Any play between a servo's output shaft and its angle sensor shows up as steering error, and this piece joins the two. It sits in an oblong pocket in the end of the steel output shaft, 3.8 x 2.9 mm with round ends and 2.6 mm deep, and has to stay there by itself. The sensor's 2 mm shaft, with two flats 1.2 mm apart, enters from the open side during assembly and stops 0.2 mm short of the pocket's floor. It turns 90 degrees each way with only the sensor's friction to drive. 3,000 a year.

The load is tiny and the fit is everything, so the piece should be springy enough to grip both neighbours. Acetal does that, slides on easily and moulds accurately.

The outside is 0.06 mm larger than the pocket both ways, so it presses in and stays. The slot is 1.4 mm wide for flats of 1.2 mm, with two upright ribs on each long side, 1 mm apart, 0.2 mm wide at the foot and with their crests 1.14 mm from those opposite. A plain slot of 1.14 mm would also close on the flats without play, but it would grip far too hard. Between pocket and flats there is only 0.85 mm for each wall, which would then be 0.91 mm thick, a squeeze of 7% or roughly 100 MPa; on 7 mm² of flats, with a friction of 0.2, the shaft would take a push of about 140 N, which can wreck a small sensor. With walls of 0.78 mm the shaft crushes only the ribs, by 0.06 mm each: at the same pressure and friction, their 0.8 mm² of contact takes a push of about 16 N, and the shaft still has no play. Across the flats' width it is 2.1 mm, so the shaft isn't forced sideways there.

The slot goes right through, and the walls beside it come out at about 0.8 and 0.9 mm, which helps the piece cool evenly. A 0.2 mm chamfer round the inner end leads it into the pocket, and another at the slot's mouth, which runs on over the ends of the ribs, leads the shaft in. The gate is on the free underside, where a witness mark touches nothing.

CAD program (CadQuery, mm):

```python
"""Sensor coupler. Takes the flats of the potentiometer's shaft without play."""

import cadquery as cq

LEAD_IN = 0.2
COUPLER_SPAN, COUPLER_W, COUPLER_L, COUPLER_PRESS, COUPLER_SLOT_L, COUPLER_SLOT_R = 3.8, 2.9, 2.6, 0.06, 2.1, 0.4
POT_FLATS = 1.2
COUPLER_SLOT_W, RIB_PITCH, RIB_W = 1.4, 1, 0.2  # the slot clears the flats, and only its ribs are crushed
RIB_H = (COUPLER_SLOT_W - POT_FLATS + COUPLER_PRESS) / 2


def coupler_outline(press=0, turn=0):
    """Oblong, so that the coupler can't creep round in the output shaft."""
    return cq.Workplane("XY").slot2D(COUPLER_SPAN + press, COUPLER_W + press, 90 + turn)


slotted = True

part = coupler_outline(COUPLER_PRESS).extrude(COUPLER_L).faces(">Z").edges().chamfer(LEAD_IN)
if slotted:
    slot = (
        cq.Sketch()
        .rect(COUPLER_SLOT_W, COUPLER_SLOT_L)
        .vertices()
        .fillet(COUPLER_SLOT_R)
        .reset()
        .rarray(COUPLER_SLOT_W, RIB_PITCH, 2, 2)
        .polygon([(RIB_H, 0), (0, RIB_W / 2), (-RIB_H, 0), (0, -RIB_W / 2), (RIB_H, 0)], mode="s")
        .reset()
    )
    part = part.cut(cq.Workplane("XY").placeSketch(slot).extrude(COUPLER_L))
    # the chamfer at the mouth runs on over the ends of the ribs
    mouth = (
        cq.Sketch()
        .rect(COUPLER_SLOT_W + 2 * LEAD_IN, COUPLER_SLOT_L + 2 * LEAD_IN)
        .vertices()
        .fillet(COUPLER_SLOT_R + LEAD_IN)
        .reset()
    )
    part = part.cut(cq.Workplane("XY").placeSketch(mouth).extrude(2 * LEAD_IN, taper=45))

result = part
```
